Background: this pinion drives the wheel that rolls a welding robot's forearm. No further reduction follows, so its play shows at the torch.

Requirements, with lengths from the shoulder of the gearbox shaft:

- Shaft: 14.02 mm across, with a key 5 mm wide.
- Wheel: 96 straight teeth, module 1.25, pressure angle 20°, face from 0.5 to 15.5 mm. The centre distance is 75 mm and is adjusted at assembly, to a backlash of 0.02 mm.
- A needle bearing on the shaft's thinner end begins at 17 mm.
- The carrier's bore leaves 34 mm across.
- Peak torque on the pinion: 34.5 N m, in both directions. Speed up to 290 rpm, in grease.
- 1,500 a year.

Wheel and centre distance leave one tooth count: 2 × 75 / 1.25 − 96 = 24. The pinion is then 32.5 mm over its tips, which fits the 34 mm bore.

At 34.5 N m the teeth carry 2.3 kN. Over the wheel's 15 mm face that is roughly 365 MPa at the root, so I use 16MnCr5, hobbed and case-hardened. The core stays tough for the reversing load. The pinion is 16 mm wide. It covers the wheel's face with 0.5 mm over at each end and stops 1 mm short of the needle bearing.

The teeth are thinned by only 0.01 mm, because the mesh is set by moving the centres. The bore is ground to 14 mm after hardening and sits 0.02 mm tight on the shaft, so the pinion can't rock on its key. The keyway is broached 2.3 mm deep and leaves about 4 mm of steel under the tooth roots.

The model, in CadQuery:

```python
"""J4 pinion."""

import math
import cadquery as cq


def polar(radius, angle):
    return radius * math.cos(math.radians(angle)), radius * math.sin(math.radians(angle))


class Gear:
    def __init__(self, module, teeth, width, thin, angle=20):
        self.module = module
        self.teeth = teeth
        self.width = width
        self.thin = thin  # off each tooth, at the pitch circle
        self.angle = angle

    @property
    def r(self):
        return self.module * self.teeth / 2

    @property
    def tip(self):
        return self.module * (self.teeth + 2)


KEYS = {8: (2, 1), 12: (4, 1.8), 14: (5, 2.3), 19: (6, 2.8), 30: (8, 3.3)}  # DIN 6885: width, depth in the hub
J4_PINION = Gear(1.25, 24, 16, 0.01)
GEARBOX_SHAFT = 14
GEAR_LEAD = 0.3


def keyway(shaft, length):
    wide, deep = KEYS[shaft]
    return cq.Workplane("XY").box(shaft / 2 + deep, wide, length, centered=(False, True, False))


def half_tooth(gear, roll):
    """Half the angle that a tooth takes where its involute has rolled so far past the pitch circle."""
    return math.degrees((math.pi / 2 - gear.thin / gear.module) / gear.teeth - roll)


def tooth_gaps(gear):
    """The gaps between spur teeth; one tooth stands on +x."""
    root, tip = gear.r - 1.25 * gear.module, gear.tip / 2 + 0.1
    base = gear.r * math.cos(math.radians(gear.angle))

    def involute(r):
        pressure = math.acos(min(base / r, 1))
        return math.tan(pressure) - pressure

    radii = [root, *(base + (tip - base) * (k / 5) ** 1.5 for k in range(6))]
    flank = [polar(r, 180 / gear.teeth - half_tooth(gear, involute(r) - involute(gear.r))) for r in radii]
    other = [(x, -y) for x, y in flank]
    gap = (
        cq.Workplane("XY")
        .moveTo(*flank[0])
        .lineTo(*flank[1])
        .spline(flank[2:], includeCurrent=True)
        .lineTo(tip + 1, 0)
        .lineTo(*other[-1])
        .spline(other[-2:0:-1], includeCurrent=True)
        .lineTo(*other[0])
        .close()
        .extrude(gear.width)
        .val()
    )
    return (
        cq.Workplane("XY")
        .polarArray(0, 180 / gear.teeth, 360, gear.teeth)
        .eachpoint(lambda loc: gap.moved(loc))
    )


gear = J4_PINION

blank = (
    cq.Workplane("XY")
    .circle(gear.tip / 2)
    .circle(GEARBOX_SHAFT / 2)
    .extrude(gear.width)
    .edges("%CIRCLE")
    .chamfer(GEAR_LEAD)
)

result = blank.cut(keyway(GEARBOX_SHAFT, gear.width)).cut(tooth_gaps(gear))
```
